- Turns the spindle of a cold-water tap inside a laboratory fume hood, gripped by wet fingers.
- Heights are measured down from the spindle's end with the tap shut.
- The spindle ends in a 6 mm square, which widens by 0.6° a side down to a shoulder at 11.5 mm. An M3 thread runs 7 mm into the end.
- Around the spindle stands a fixed hexagon, 22 mm across flats, from 13.5 to 24.5 mm. It must stay covered. Below it is a 23 mm round boss, clear of other parts down to 40 mm.
- Opening takes two turns, lifts the spindle 2.5 mm and needs about 0.3 N·m.
- A separate 36 mm cap closes the top. Its fingers are 30.8 mm across and 7 mm long, with catches 31.7 mm across, 5 mm down.
- Wiped with detergent, thinned bleach or 70% ethanol.
- 600 a year.

The knob must drive a small square, hide a hexagon and stand bleach and ethanol. Polypropylene does that, and moulding forms the square, skirt and cap seat in one shot.

- **Drive:** the socket is 6.06 mm with the spindle's own taper, over the full 11.5 mm. The flanks bear 3 x 300/(11.5 x 6.06²) = 2.1 MPa, low for PP. An M3 screw through the 2.5 mm web holds the knob down.
- **Skirt:** it reaches 35 mm below the spindle's end, so the hexagon stays covered when the knob lifts. Inside it tapers from 28 to 27.2 mm and clears the hexagon's corners by 1 mm. The hub stops 2 mm above the hexagon.
- **Grip:** the outside widens from 32 to 38 mm, which is also its draft. At 19 mm radius, 0.3 N·m takes 16 N. Twelve flutes keep wet fingers from slipping.
- **Cap seat:** a sloped groove 0.4 mm deep takes the catches. It stretches the bore by 0.4/15.5 = 2.6% as it strips off the core, so the mould needs no slides.

CAD program (CadQuery, mm):

```python
"""Tap knob, upright: z = 0 is the skirt's foot, 35 mm below the spindle's end.

KNOB_AT, HUB_AT and STEM_END count up from a point 64 mm below the spindle's end.
"""

import math

import cadquery as cq

KNOB_AT, KNOB_L, KNOB_D, KNOB_FOOT, HUB_AT, STEM_END = 29, 45, 38, 32, 52.5, 64


def turned(*outline):
    """A round piece from its half section of (radius, z)."""
    return cq.Workplane("XZ").polyline(outline).close().revolve(360, (0, 0, 0), (0, 1, 0))


SQUARE = 6
SQUARE_TAPER = 0.6
KNOB_WEB = STEM_END - KNOB_AT
KNOB_BORE = 31
KNOB_GRIP = 3.5

foot, top, hub = KNOB_FOOT / 2, KNOB_D / 2, HUB_AT - KNOB_AT
groove = [(KNOB_BORE / 2 + dr, KNOB_L - KNOB_GRIP - dz) for dr, dz in ((0.1, -KNOB_GRIP), (0, 0.3), (0.4, 1.5), (0.4, 2), (-0.1, 3.5))]  # takes the cap's catches
knob = turned((foot - 2, 0), (foot, 0), (top, KNOB_L - 1.5), (top, KNOB_L), *groove, (top - 3.8, KNOB_WEB + 2.5), (1.7, KNOB_WEB + 2.5),
              (1.7, hub), (6.5, hub), (6.8, KNOB_WEB), (foot - 2.4, KNOB_WEB))

# takes the spindle's square
depth = KNOB_WEB - hub
inner = SQUARE + 0.06
mouth = inner + 2 * depth * math.tan(math.radians(SQUARE_TAPER))
socket = (
    cq.Workplane("XY", origin=(0, 0, hub))
    .rect(mouth, mouth)
    .workplane(offset=depth)
    .rect(inner, inner)
    .loft()
)
knob = knob.cut(socket)

# grip flutes
flute = (
    cq.Workplane("XY", origin=(0, 0, -1))
    .circle(2.2)
    .extrude(KNOB_L + 2)
    .rotate((0, 0, 0), (0, 1, 0), 3.5)
    .val()
)
flutes = (
    cq.Workplane("XY")
    .polarArray(foot + 1.5, 15, 360, 12)
    .eachpoint(lambda loc: flute.moved(loc))
)
result = knob.cut(flutes)
```
